- Stiffens the 1.5 mm steel lid of a control box under an operating head that horses lean on.
- Datum: lid's underside, midway between the front pair of the head's screws; y runs to the rear.
- Head: four M6 screws at x ±18, y 0 and 74, from below. Its foot ends at y 88.
- Worst load: 500 N downward at y 213.
- The lid rests on the box's end walls at y −208 and 175. Two M5 screws through its skirt, at y −138, hold its front down.
- A gasket's inner edges lie at y −199 and 166.
- Leads below the lid reach up to 19 from it.
- The lid is painted after welding. 25 a year.

The load acts beyond the rear wall, which therefore pushes back with about 560 N, while the screws at y −138 hold the front down. At the foot's edge that is 560 × 87 = 49 Nm, far too much for 1.5 mm sheet alone.

I fold a channel from 2 mm DC01, 70 wide and 15 deep, weld its flat side to the lid and powder-coat the two together. Fifteen millimetres leaves 4 to the leads. The width takes both rows of screws, whose heads lie between the flanges. At 345 long it reaches almost to the gasket at both ends, and so brings the push close to the walls.

By itself the channel would see 49,000 / 243 = 202 MPa, which is near the yield of this steel. It relies on the lid's sheet, welded on, to share the bending. I would load the first lid with 500 N before building more.

The model, in CadQuery:

```python
"""Lid channel. Carries a horse's push on the head to the lid's ends; it hangs below z = 0, the lid's underside.
Here y = 0 lies 28 ahead of the brief's datum, so that the front screws are at y = 28."""

import cadquery as cq

SIDES = (1, -1)  # left, right
CLEAR = {3: 3.4, 4: 4.5, 5: 5.5, 6: 6.6, 8: 9, 10: 11, 12: 13, 14: 15.5}  # clearance holes, ISO 273
SKIN = 2
CHANNEL_W, CHANNEL_H, CHANNEL_Y = 70, 15, (-160, 185)  # stiffens the lid under the head
HEAD = (45, -15, 684)
FOOT_SCREWS = [(HEAD[0] + s * 18, y) for y in (28, 102) for s in SIDES]


def bar(w, h, r):
    """A bar as long as the channel, standing on its lower edge, with its top edges rounded."""
    return (
        cq.Workplane("XY", origin=(0, CHANNEL_Y[0], -CHANNEL_H))
        .box(w, CHANNEL_Y[1] - CHANNEL_Y[0], h, centered=(True, False, False))
        .edges("|Y and >Z")
        .fillet(r)
    )


result = (
    bar(CHANNEL_W, CHANNEL_H, 2 * SKIN)
    .cut(bar(CHANNEL_W - 2 * SKIN, CHANNEL_H - SKIN, SKIN))
    .copyWorkplane(cq.Workplane("XY"))
    .pushPoints([(x - HEAD[0], y) for x, y in FOOT_SCREWS])
    .hole(CLEAR[6], SKIN)
)
```
